We need the post that holds two 2 mm deck plates 28 mm apart in a small folding aircraft. The same post also joins the two side plates of each landing leg, again 28 mm apart, with a rubber ring stretched over each end.

An M3 screw comes in at each end through a 3.2 mm hole and reaches up to 6.3 mm past the plate. Some posts are also the stops for the swinging arms. A hand push of 20 N at an arm's foot, 276 mm from its pivot, meets the post 14 mm from that pivot, so allow 400 N sideways at mid-length. A hard landing puts 18 N on a leg's post. It works outdoors, in dry weather. With 22 in each aircraft, we need 5,500 a year.

The sideways blow from an arm sizes this post. I turn it from 6 mm bright 6061-T6 bar, so the outside needs no cut beyond the end chamfers. Taken as a point load on simple supports, 400 N gives 400 × 28 / 4 = 2,800 N·mm, or 132 MPa in the solid middle. The alloy yields at about 275 MPa.

Each end is drilled 10 mm and tapped M3 for 8 mm, which takes the 6.3 mm of screw with thread to spare. About 7 mm stays solid between the drill points, where bending is greatest. Both ends are alike, so it can't go in the wrong way round. The 0.3 mm chamfers start the screws and let the rubber rings slide on. One length serves frame and legs, so 5,500 a year come from a single bar job.

The part in CadQuery (millimetres):

```python
"""Spacer."""

import math
import cadquery as cq

M3 = 3
M3_CORE = 2.5
LEAD_IN = 0.3
TAP_DEPTH, CORE_DEPTH = 7, 8  # defaults only: this post's holes take SPACER_TAP and SPACER_CORE
DRILL_ANGLE = 140
GAP = 28  # between the plates
SPACER_D, SPACER_TAP, SPACER_CORE = 6, 8, 10


def tapped_hole(tap=TAP_DEPTH, core=CORE_DEPTH):
    """A blind M3 hole with its lead-in and drill point, from z = 0 down."""
    point = M3_CORE / 2 / math.tan(math.radians(DRILL_ANGLE / 2))
    return (
        cq.Workplane("XZ")
        .polyline([(0, 0), (0, -core - point), (M3_CORE / 2, -core), (M3_CORE / 2, -tap), (M3 / 2, -tap),
                   (M3 / 2, -LEAD_IN), (M3 / 2 + LEAD_IN, 0)])
        .close()
        .revolve(360, (0, 0), (0, 1))
    )


hole = tapped_hole(SPACER_TAP, SPACER_CORE)

spacer = (
    cq.Workplane("XY")
    .circle(SPACER_D / 2)
    .extrude(GAP)
    .edges("%CIRCLE")
    .chamfer(LEAD_IN)
    .cut(hole.translate((0, 0, GAP)))
    .cut(hole.rotate((0, 0, 0), (1, 0, 0), 180))
)

result = spacer
```
